A gearmotor drives a torch slide through a pinion and rack, 80 pinions a year. Datum: the pinion's axis, and the middle of the rack's width as zero height.

- Rack: module 1.5, 20 degrees, 16 mm wide, its pitch line 13.5 mm from the axis.
- Motor shaft: 12 mm, coming from above and ending at −9, with a 4 mm key and a flat for a set screw at +17, a quarter turn from the key, anticlockwise seen from above. The gearmotor's face is at +35.
- Below, a plain bush of 20 mm bore runs from −12 to −27, and its flange reaches up to −10.5. It must take the side force off the motor's shaft.
- The room round the pinion is 34 mm across.

The rack sees 1,450 N in use and 2,200 N at stall. Travel is slow, 8 mm/s, with frequent reversals. The pinion must not creep along the shaft.

A pitch radius of 13.5 mm with module 1.5 means 18 teeth, 30 mm over the tips, which clears the 34 mm room. The pinion is turned from C45 bar and its teeth are cut afterwards. They are 18 mm wide, 1 mm more than the rack on each side.

By Lewis a tooth sees 1,450 / (16 × 1.5 × 0.31) = 195 MPa in use and about 300 MPa at stall. C45 stands that at this speed without hardening.

Below the teeth a 19.96 mm journal runs down to −27 and fills the bush, so the pinion is held on both sides of the rack. Above, a 22 mm hub up to +24 carries an M5 set screw at +17, which stops creep. The 4 mm keyway runs right through, so it can be broached in one pass, and leaves 1.9 mm of wall in the journal. The bottom edge is chamfered to enter the bush.

The part in build123d (millimetres):

```python
"""Slide pinion."""

import math
from build123d import *

RIGHT = (1, 0, 0)
BACK = (0, 1, 0)
UP = (0, 0, 1)
ON, UNDER = (Align.CENTER, Align.CENTER, Align.MIN), (Align.CENTER, Align.CENTER, Align.MAX)
BACKLASH = 0.2
SLIDE_MODULE = 1.5
SLIDE_TEETH = 18
SLIDE_FACE = 18
SLIDE_SET_SCREW_Z = 17
SLIDE_SHAFT = 12
SLIDE_HUB = 22
SLIDE_HUB_TOP = 24
SLIDE_KEY, SLIDE_KEY_ROOM = 4, 7.8  # DIN 6885 for a 12 shaft
PINION_JOURNAL = 19.96
PINION_END = -27
SLIDE_PINION_R = SLIDE_MODULE * SLIDE_TEETH / 2


def at(x, y, z, up=UP, ahead=None):
    """A place whose own z points up, and whose own x points ahead."""
    return Location(Plane(origin=(x, y, z), z_dir=up, x_dir=ahead or (BACK if up[0] else RIGHT)))


def block(x, y, z, mode=Mode.ADD):
    """A box between the given pairs of coordinates."""
    with Locations((x[0], y[0], z[0])):
        Box(x[1] - x[0], y[1] - y[0], z[1] - z[0], align=Align.MIN, mode=mode)


def bored(d, depth, places):
    with Locations(*places):
        Cylinder(d / 2, depth, align=UNDER, mode=Mode.SUBTRACT)


def tooth_gap(module, teeth):
    """One gap of a 20 degree involute wheel that has a tooth on +x."""
    pitch, slope = module * teeth / 2, math.radians(20)
    base, root, tip = pitch * math.cos(slope), pitch - 1.25 * module, pitch + 1.25 * module
    involute = lambda r: math.tan(math.acos(base / r)) - math.acos(base / r)
    half = lambda r: (math.pi * module / 2 + BACKLASH) / 2 / pitch - involute(pitch) + involute(max(r, base))
    point = lambda r, side: (r * math.cos(math.pi / teeth + side * half(r)), r * math.sin(math.pi / teeth + side * half(r)))
    with BuildSketch() as gap:
        with BuildLine():
            for side in (-1, 1):
                Line(point(root, side), point(base, side))
                Spline(*[point(base + (tip - base) * (k / 5) ** 1.5, side) for k in range(6)])
            Line(point(root, -1), point(root, 1))
            Line(point(tip, -1), point(tip, 1))
        make_face()
        fillet(gap.vertices().sort_by_distance((0, 0, 0))[:2], 0.5 * module)
    return gap.sketch


with BuildPart() as pinion:
    with BuildSketch():
        Circle(SLIDE_PINION_R + SLIDE_MODULE)
        with PolarLocations(0, SLIDE_TEETH):
            add(tooth_gap(SLIDE_MODULE, SLIDE_TEETH), mode=Mode.SUBTRACT)
    extrude(amount=SLIDE_FACE / 2, both=True)
    Cylinder(SLIDE_HUB / 2, SLIDE_HUB_TOP, align=ON)
    Cylinder(PINION_JOURNAL / 2, -PINION_END, align=UNDER)
    chamfer(pinion.edges().group_by(Axis.Z)[0], 0.5)
    Hole(SLIDE_SHAFT / 2)
    block((0, SLIDE_KEY_ROOM), (-SLIDE_KEY / 2, SLIDE_KEY / 2), (PINION_END, SLIDE_HUB_TOP), Mode.SUBTRACT)
    bored(5, SLIDE_HUB / 2, [at(0, SLIDE_HUB / 2, SLIDE_SET_SCREW_Z, BACK)])

result = pinion.part
```
